Each half of an articulated trench roller rides on a vibrating drum beam through rubber cushions. This part holds the three cushions nearest the central joint, on one side. Sizes in mm, X outward from the steering axis, Z up from the ground.

- Cushions: Ø50 faces, M10 threads, at (X, Z) 233, 427.5; 233, 487.5; 293, 497.5. Up to 1.5 kN each, in the plane of their faces.
- Steel deck above: underside at Z 548.
- Steel joint plate: outer face at X 187.7, from Z 304 up to the deck. When the machine hangs from a crane, the joint pushes this plate outward with 25 kN at Z 329. Two of these parts, one a side, must back it.
- Drum: centre X 500, Z 262.5, radius 262.5; it can rise 25.
- A hose seal under the deck begins at X 418.

Mud, water and oil reach it. We need 1,600 a year.

The cushions need only a flat plate; the 25 kN push decides its shape. I take 12.7 mm S355, plasma-cut, drilled in a jig and welded to deck and joint plate.

It runs down to Z 304, so it stands behind the push at Z 329. Each of the two takes 12.5 kN. The worst section is near Z 385, where the plate is 52 wide: 12.5 kN × 56 mm over 12.7 × 52² / 6 gives about 125 MPa, well under 355.

The drum side is an arc of radius 288 about the drum's centre, 25.5 clear of the drum. The cushion centres lie at least 25 from that arc, so their Ø50 faces bear fully. The three holes are 11 for M10. The plate ends at X 400, 18 short of the hose seal. Being flat, it serves left and right.

CAD program (CadQuery, mm):

```python
"""Inner cheek. It backs the joint plate, which the joint pushes with 25 kN when the machine hangs from a crane.

Drawn flat: X is as in the brief, Y is the height above the ground (the brief's Z), and Z is the plate's thickness.
"""

import cadquery as cq

T13 = 12.7
CLEAR = {3: 3.4, 4: 4.5, 5: 5.5, 6: 6.6, 8: 9, 10: 11, 12: 13.5, 14: 15.5, 16: 17.5, 20: 21}  # ISO 273
AXLE_X, DRUM_R = 500, 262.5
CUSHIONS_IN = [(-267, 165), (-267, 225), (-207, 235)]
DECK_Z = 548
CHEEK_ARCH_R = 288
JOINT_PLATE_X = 175
JOINT_PLATE_Z = 304

corners = [(JOINT_PLATE_X + T13, JOINT_PLATE_Z), (400, JOINT_PLATE_Z), (400, DECK_Z), (JOINT_PLATE_X + T13, DECK_Z)]
cushions = [(AXLE_X + x, DRUM_R + z) for x, z in CUSHIONS_IN]

arch = cq.Workplane("XY").moveTo(AXLE_X, DRUM_R).circle(CHEEK_ARCH_R).extrude(T13)
holes = cq.Workplane("XY").pushPoints(cushions).circle(CLEAR[10] / 2).extrude(T13)

result = cq.Workplane("XY").polyline(corners).close().extrude(T13).cut(arch).cut(holes)
```
